This is the round work table of a welding positioner, 200 a year. It turns, and tilts to upright, with 600 kg clamped on it.

From the table's axis:

- Below: a gear boss 300 mm across with six M10 threads on a 262 circle, and a hub spigot 109.9 across, 3.5 high, with a 90 bore that must stay open.
- Clamps: T-bolts for 18 mm slots to DIN 650. Each slot must bear a 15 kN pull. A fixed guard lies 6 below the table and the turning pinion's end washer 4 below, and as the table tilts the frame's cheeks come within 3.8 of its underside, so no nut may hang out.
- Chuck, removable: 500 across, three M12 screws on a 290 circle into T-nuts, and two 10 mm dowels on the same circle, opposite each other, one of them 40° anticlockwise from a screw, seen from above. Its hand lever sweeps out to 320, just above the face.
- Upright, the frame leaves a radius of 490 free.

Welders centre work by eye. Expect spatter. The weld return, 400 A, runs from the table into the gear boss.

The table is S235 plate, 650 mm across and 24 thick, laser-cut and then milled on both faces. The 325 mm radius keeps the chuck's lever inside the rim.

The T-slots set the thickness: 12 mm for the nut's foot and 12 for the lips above it. At 15 kN a 28 mm nut shears the lips with 15,000/(2 × 28 × 12) = 22 MPa. The slots are open underneath, which makes them easy to mill, and a 42 mm round opening at the inner end lets nuts in. The chuck's screws use the same slots.

A strip closes each slot from below. More than 150 mm from the axis the boss no longer lies under the slots, and without the strip a loose nut's 28 mm foot would drop through the 31 mm groove onto the guard or the floor. The strip is a piece of its own, of 1.5 mm galvanised steel, 60 wide, and runs from 152 to 305 mm from the axis. Six countersunk screws M3 x 8 hold it, with threadlocker, in two rows 23 mm to either side of the slot's middle. Their heads are 1.9 high, so the table's threads are countersunk too, and the heads lie flush. That leaves 4.5 mm above the guard, 2.5 above the pinion's washer and 2.3 to the frame's cheeks. Spatter gathers in the slots and has to be brushed out.

A 110 mm recess, 4 deep, centres the table on the hub. Six M10 heads lie in counterbores 11 mm deep. The chuck's dowel holes are 10.1 mm, so that it lifts off freely.

Six ring grooves, 25 mm apart, help the eye to centre work. The surface is blackened, since paint would insulate the weld return.

CAD program (CadQuery, mm):

```python
"""Table. z = 0 is the face."""

import math
import cadquery as cq

CLEAR = {3: 3.4, 4: 4.5, 5: 5.5, 6: 6.6, 8: 9, 10: 11, 12: 13.5, 14: 15.5}
COUNTERBORE = {8: 15, 10: 18, 12: 20}
EDGE = 1  # lead-in chamfers


def circle_of(diameter, count, start=0.0, centre=(0, 0)):
    turns = [math.radians(start + 360 * k / count) for k in range(count)]
    return [(centre[0] + diameter / 2 * math.cos(t), centre[1] + diameter / 2 * math.sin(t)) for t in turns]


DOWEL_D = 10
HUB_BORE = 90
HUB_PILOT_D = 110
HUB_SPIGOT = 4
TABLE_D, TABLE_T = 650, 24
GROOVE_RADII, GROOVE_DEPTH = range(175, 301, 25), 1
SLOT_W, SLOT_FROM, SLOT_TO, SLOT_ENTRY_D, BOLT_ANGLE = 18, 100, 270, 42, 60
UNDERCUT_W, UNDERCUT_H, UNDERCUT_TO = 31, 12, SLOT_TO + 8  # T-slot 18 to DIN 650, open below: nuts DIN 508 and bolts DIN 787 to M16 lie inside the plate
STRIP_TAP, STRIP_TAPS = 8, [p for x in (160, 228, 297) for y in (-23, 23) for p in circle_of(2 * math.hypot(x, y), 3, BOLT_ANGLE + math.degrees(math.atan2(y, x)))]  # M3, for the strips that close the slots from below
TABLE_HOLES, TABLE_SINK = circle_of(262, 6, 30), 11
CHUCK_DOWELS = circle_of(290, 2, 100)
DOWEL_PLAY = 0.1


def turned(corners, z=0):
    """A solid turned about the z axis from corners (radius, height above z)."""
    return cq.Workplane("XZ", origin=(0, 0, z)).polyline(corners).close().revolve(360, (0, 0, 0), (0, 1, 0))


table = cq.Workplane("XY").circle(TABLE_D / 2).extrude(-TABLE_T).faces(">Z").edges().chamfer(EDGE)

for r in GROOVE_RADII:
    table = table.cut(turned([(r - 2 * GROOVE_DEPTH, GROOVE_DEPTH), (r, -GROOVE_DEPTH), (r + 2 * GROOVE_DEPTH, GROOVE_DEPTH)]))

for width, end, high in ((SLOT_W, SLOT_TO, TABLE_T), (UNDERCUT_W, UNDERCUT_TO, UNDERCUT_H)):
    slots = (
        cq.Workplane("XY", origin=(0, 0, -TABLE_T))
        .polarArray((SLOT_FROM + end) / 2, BOLT_ANGLE, 360, 3)
        .slot2D(end - SLOT_FROM + width, width)
        .extrude(high)
    )
    table = table.cut(slots)

hub = turned(
    [
        (0, 0),
        (HUB_PILOT_D / 2 + EDGE, 0),
        (HUB_PILOT_D / 2, EDGE),
        (HUB_PILOT_D / 2, HUB_SPIGOT),
        (HUB_BORE / 2, HUB_SPIGOT),
        (HUB_BORE / 2, TABLE_T),
        (0, TABLE_T),
    ],
    -TABLE_T,
)

# the screws' heads reach through the strip
tap = turned(
    [
        (0, 0),
        (2, 0),
        (1.5, 0.5),
        (1.5, STRIP_TAP),
        (1.25, STRIP_TAP),
        (1.25, STRIP_TAP + 1.2),
        (0, STRIP_TAP + 1.2),
    ],
    -TABLE_T,
).val()
taps = cq.Workplane("XY").pushPoints(STRIP_TAPS).eachpoint(lambda loc: tap.moved(loc))

result = (
    table.cut(hub)
    .pushPoints(circle_of(2 * SLOT_FROM, 3, BOLT_ANGLE))
    .hole(SLOT_ENTRY_D)
    .pushPoints(TABLE_HOLES)
    .cboreHole(CLEAR[10], COUNTERBORE[10], TABLE_SINK)
    .pushPoints(CHUCK_DOWELS)
    .hole(DOWEL_D + DOWEL_PLAY)
    .cut(taps)
)
```
